- Job: the upper half of a round carrier that swivels under a rolling toy and holds its driven axle. The toy's body rests on it and must turn on it easily.
- Datum: the upright spindle's axis, heights from the floor, in mm.
- Lower half: meets this one at height 10, with a rim 33.2 across inside and 38.4 outside. Two 2.2 × 8 tapping screws come up through it, 12.4 from the axis, square to the axle; their heads seat at 8.5.
- Axle: 2 across at height 10. Its tyres, 20 across, lie 7.5 to 12.5 from the spindle, and the hubs end at 13.
- Spindle: 2 across, driven from above. Its bevel gear's hub, 4.8 across, ends at 17.3.
- Body: a deck at 23, carrying up to 3.1 N. It is flat but for three bosses, 4.6 across, which hang down to 22.1 with their middles 11 to 11.6 from the axis.
- Room: 19.4 radius.
- Greased, indoors; 100,000 a year.

The cover is a cup in moulded ABS, 36 across with 1.4 walls. Its roof's underside lies at 20.5, so the tyres clear it by 0.5.

Easy turning settles the top. A ring of 4.5 mean radius stands on the roof and alone carries the deck. The roof's top, at 21.9, passes 0.2 under the deck's bosses. With grease its drag is 3.1 N × 0.15 × 4.5 mm = 2 mN m. Rubbing near the rim, at 18, would make four times that.

The spindle runs in a 2.15 bore about 5 long. The bore's lower face lies 0.1 over the bevel gear's hub and takes its thrust.

Two saddles, each 4 long, come down outside the wheel hubs to the axle's level. Each has half of a 2.15 bore, and the lower half closes it. The weight presses these saddles on the axle with only about 1.6 N each. Two bosses take the screws over 6.5 mm.

CAD program (FreeCAD, mm):

```python
"""Carrier cover."""

import math
import FreeCAD as App
import Part
from FreeCAD import Vector

LEAST_DRAFT = 0.6  # ribs, pins and bores
MODULE = 0.5
BEVEL_TEETH = 20
RUNNING_D = 2.15
DECK_Z = 23
POST_D = 4.8
CASE_SCREW = (2.2, 8)
CARRIER_D = 36
CARRIER_Z = (3, 21.9)
CARRIER_WALL = 1.4
CARRIER_SCREW_Y = 12.4
THRUST_R, BOSS_TOP = 4.5, DECK_Z - 0.4  # the weight rests on a small greased ring, so that the body trails freely behind the carrier
TYRE_D = 20
HUB_END = 13
SADDLE_HALF, AXLE_FLOAT = 1.8, 0.15  # the axle runs in saddles from the hubs out to the wall
BEVEL_HUB = 2.3
AXLE_Z = TYRE_D / 2


def turned(r0, z0, r1, z1, edge=0):
    """A cone about the Z axis from z0 up to z1, with its top edge rounded."""
    cone = Part.makeCone(r0, r1, z1 - z0, Vector(0, 0, z0))
    if edge:
        cone = cone.makeFillet(edge, [e for e in cone.Edges if e.CenterOfMass.z > z1 - 0.01])
    return cone


def pin(at, d, height, taper=LEAST_DRAFT, up=1):
    """A round boss, peg or core pin that points up or (up -1) down from its base."""
    end = d / 2 - height * math.tan(math.radians(taper))
    return Part.makeCone(d / 2, end, height, at, Vector(0, 0, up))


def pair(solid):
    return [solid, solid.rotated(Vector(0, 0, 0), Vector(0, 0, 1), 180)]


def pilot_d(screw):
    return round(0.8 * screw[0], 1)


def axle_seats():
    axle = Part.makeCylinder(RUNNING_D / 2, 2 * CARRIER_D, Vector(0, 0, -CARRIER_D))
    axle.rotate(Vector(0, 0, 0), Vector(0, 1, 0), 90)
    axle.translate(Vector(0, 0, AXLE_Z))
    return axle


def saddles(roof):
    """The axle's two bearings, from the roof to its level."""
    slope = (roof - AXLE_Z) * math.tan(math.radians(LEAST_DRAFT))
    x0, x1 = HUB_END + AXLE_FLOAT, CARRIER_D / 2 - 0.8
    saddle = Part.makeWedge(x0, AXLE_Z, -SADDLE_HALF + slope, -SADDLE_HALF, x0 - slope,
                            x1 - slope, roof, SADDLE_HALF - slope, SADDLE_HALF, x1)
    saddle.rotate(Vector(0, 0, 0), Vector(1, 0, 0), 90)  # the wedge tapers along its y
    return pair(saddle)


r, top, t = CARRIER_D / 2, CARRIER_Z[1], CARRIER_WALL
hub = AXLE_Z + MODULE * BEVEL_TEETH / 2 + BEVEL_HUB + 0.1

cover = turned(r, AXLE_Z, r - 0.2, top, 1.6).cut(turned(r - t, AXLE_Z, r - t - 0.2, top - t, 0.6))

thrust_ring = Part.makeCylinder(THRUST_R + 0.6, DECK_Z - 0.02 - top, Vector(0, 0, top)).cut(
    Part.makeCylinder(THRUST_R - 0.6, DECK_Z - 0.02 - top, Vector(0, 0, top)))

solids = [turned(2.3, hub, 2.4, top - t), turned(2.8, top, 2.7, BOSS_TOP), thrust_ring] + saddles(top - t)
holes = [axle_seats(), Part.makeCylinder(RUNNING_D / 2, DECK_Z, Vector(0, 0, hub))]
for y in (-CARRIER_SCREW_Y, CARRIER_SCREW_Y):
    solids.append(pin(Vector(0, y, top - t), POST_D + 0.1, top - t - AXLE_Z, up=-1))
    holes.append(pin(Vector(0, y, AXLE_Z), pilot_d(CASE_SCREW) + 0.05, top - t - AXLE_Z, taper=0.5))

cover = cover.multiFuse(solids)
for hole in holes:
    cover = cover.cut(hole)

result = cover.removeSplitter()
Part.show(result)
```
